- Needed: 3,000 a year, two per cabinet.
- Closes one open end of a hot-air jacket round a steel chamber.
- The jacket is a channel of 1 mm stainless 304. Between its top and floor it is 642 mm high inside, and 509 mm deep from the chamber's flange to its back wall.
- The sheet's outer face lies flush with the channel's edge. The chamber's wall is 21 mm inside that face.
- A heater tube of 6.5 mm runs between them, its centre 11 mm inside the outer face and no closer than 110 mm to top or floor.
- One heater clip is fixed to the inner face, 26 mm behind the front edge and 137.5 mm above mid-height. It carries about 5 N.
- Air up to 220 °C, heated and cooled often.

Since the channel is 304, I make its ends from 304 too: both then expand alike, and they weld without trouble. The load is only a few newtons, so 1 mm sheet is enough, and it leaves 20 mm of air to the chamber.

The sheet is laser cut and gets two bends. Flanges of 14 mm along the top and bottom turn inwards and lie against the channel's top and floor, where they give a flat land for spot welds. The heater stays far above and below them.

Front and rear edges have no flange. This keeps the corners open for the brake, and the sheet slides straight into the channel from the side. It is 508 mm deep, 1 mm short of the channel's room, so it can't jam against the back wall.

There are no holes. The heater clip is welded on.

The part in FreeCAD (millimetres):

```python
"""Jacket side, lying on its outer face. The origin is the middle of that face; x runs along the jacket's depth, y along its height and z inwards."""

import math

import FreeCAD as App
import Part
from FreeCAD import Vector

SHEET = 1
FRAME_T = 2
ROOM_H = 600
ROOM_DEEP = 505
ROOM_BACK = FRAME_T + ROOM_DEEP
BREAK_T = 8
BREAK_LAYERS = 2
MOUTH_Y = FRAME_T + BREAK_LAYERS * BREAK_T
AIR_GAP = 20
JACKET_H = ROOM_H + 2 * (AIR_GAP + 2 * SHEET)
JACKET_Y = MOUTH_Y + SHEET
JACKET_BACK = ROOM_BACK + AIR_GAP + 2 * SHEET


def tray(length, width, t, height):
    """A panel on z = 0, with a flange folded up along north and south, with an inside radius of one thickness."""
    x = -length / 2
    outer = width / 2
    inner = outer - t
    reach = outer - 2 * t

    def line(a, b):
        return Part.LineSegment(Vector(x, *a), Vector(x, *b)).toShape()

    def bend(side, radius):
        k = radius * math.sqrt(0.5)
        return Part.Arc(
            Vector(x, side * reach, 2 * t - radius),
            Vector(x, side * (reach + k), 2 * t - k),
            Vector(x, side * (reach + radius), 2 * t),
        ).toShape()

    profile = Part.Wire([
        line((-reach, 0), (reach, 0)),
        bend(1, 2 * t),
        line((outer, 2 * t), (outer, height)),
        line((outer, height), (inner, height)),
        line((inner, height), (inner, 2 * t)),
        bend(1, t),
        line((reach, t), (-reach, t)),
        bend(-1, t),
        line((-inner, 2 * t), (-inner, height)),
        line((-inner, height), (-outer, height)),
        line((-outer, height), (-outer, 2 * t)),
        bend(-1, 2 * t),
    ])
    return Part.Face(profile).extrude(Vector(length, 0, 0))


deep = JACKET_BACK - JACKET_Y - 2 * SHEET

result = tray(deep, JACKET_H - 2 * SHEET, SHEET, 14)
Part.show(result)
```
